Welding wire enters a torch cable through this small end piece, which also keeps the wire's steel liner from backing out.

It goes on a brass pin. Count z in mm from the pin's cable end toward the feeder's rolls. The pin has a 15.8 shoulder at z 68, and an M12 × 1 thread from z 70 to its end at z 82. The liner's head lies against that end, 10 across and 4 thick, and has a 2.2 hole. Its nose, 6.8 across and 1.5 long, centres it in the pin's 7 bore. Pin and end piece pass together through a 15.875 socket. The feed rolls stand beyond and close in on the wire, so the front should be slim.

Wire is 1.2 mm, threaded by hand and drawn back at times; its drag on the liner is about 50 N. Gas behind the head adds some 12 N. It comes off for each new liner. 600 a year.

The piece is a cap nut with a hole for the wire. Brass turns and taps cleanly from bar, and 50 or 60 N is nothing for an M12 thread.

The outside is 15.5 mm, so it follows the pin through the 15.875 mm socket. The thread starts at z 69, 1 mm clear of the pin's shoulder. The nut therefore tightens on the liner's head, at its floor at z 86, and never on the shoulder. Past the thread the bore narrows to 11 mm and still clears the 10 mm head.

From z 89 the front tapers to 6 mm at z 98 and brings the wire's entry close to the rolls. The hole is 2.2 mm, the same as the liner's. Play at the head's nose, 0.1 mm, and in the thread, up to 0.15 mm, can still leave a step of 0.25 mm between the two, so the wire's end is filed round before it is threaded. A 1 mm chamfer at its mouth catches the end of a new wire. Two flats, 14 mm across, take a spanner from the front.

CAD program (FreeCAD, mm):

```python
"""Liner nut."""

import FreeCAD as App
import Part
from FreeCAD import Vector

TIP_NOSE_D = 6
LINER_BORE = 2.2
TAIL_THREAD = 12
TAIL_PITCH = 1
TAIL_END = 82
LINER_HEAD_L = 4
NUT_D = 15.5
NUT_FLATS = 14
NUT_REAR = 69
NUT_CONE = 89
NUT_END = 98


def half_section(*corners):
    """The face to revolve: corners are (diameter, z)."""
    points = [Vector(d / 2, 0, z) for d, z in corners]
    return Part.Face(Part.makePolygon(points + points[:1]))


def flats(across, rear, front):
    """Two spanner flats, square to x."""
    boxes = [Part.makeBox(20, 100, front - rear, Vector(x, -50, rear)) for x in (across / 2, -across / 2 - 20)]
    return Part.makeCompound(boxes)


NUT_FLOOR, NUT_THREAD_END = TAIL_END + LINER_HEAD_L, TAIL_END + 1
REAR_CHAMFER = 0.3
BORE_CHAMFER = 1

core = TAIL_THREAD - TAIL_PITCH
section = half_section(
    (TAIL_THREAD, NUT_REAR),
    (NUT_D - 2 * REAR_CHAMFER, NUT_REAR),
    (NUT_D, NUT_REAR + REAR_CHAMFER),
    (NUT_D, NUT_CONE),
    (TIP_NOSE_D, NUT_END),
    (LINER_BORE + 2 * BORE_CHAMFER, NUT_END),
    (LINER_BORE, NUT_END - BORE_CHAMFER),
    (LINER_BORE, NUT_FLOOR),
    (core, NUT_FLOOR),
    (core, NUT_THREAD_END),
    (TAIL_THREAD, NUT_THREAD_END),
)
nut = section.revolve(Vector(0, 0, 0), Vector(0, 0, 1), 360)
nut = nut.cut(flats(NUT_FLATS, NUT_THREAD_END, NUT_END))

result = nut
Part.show(result)
```
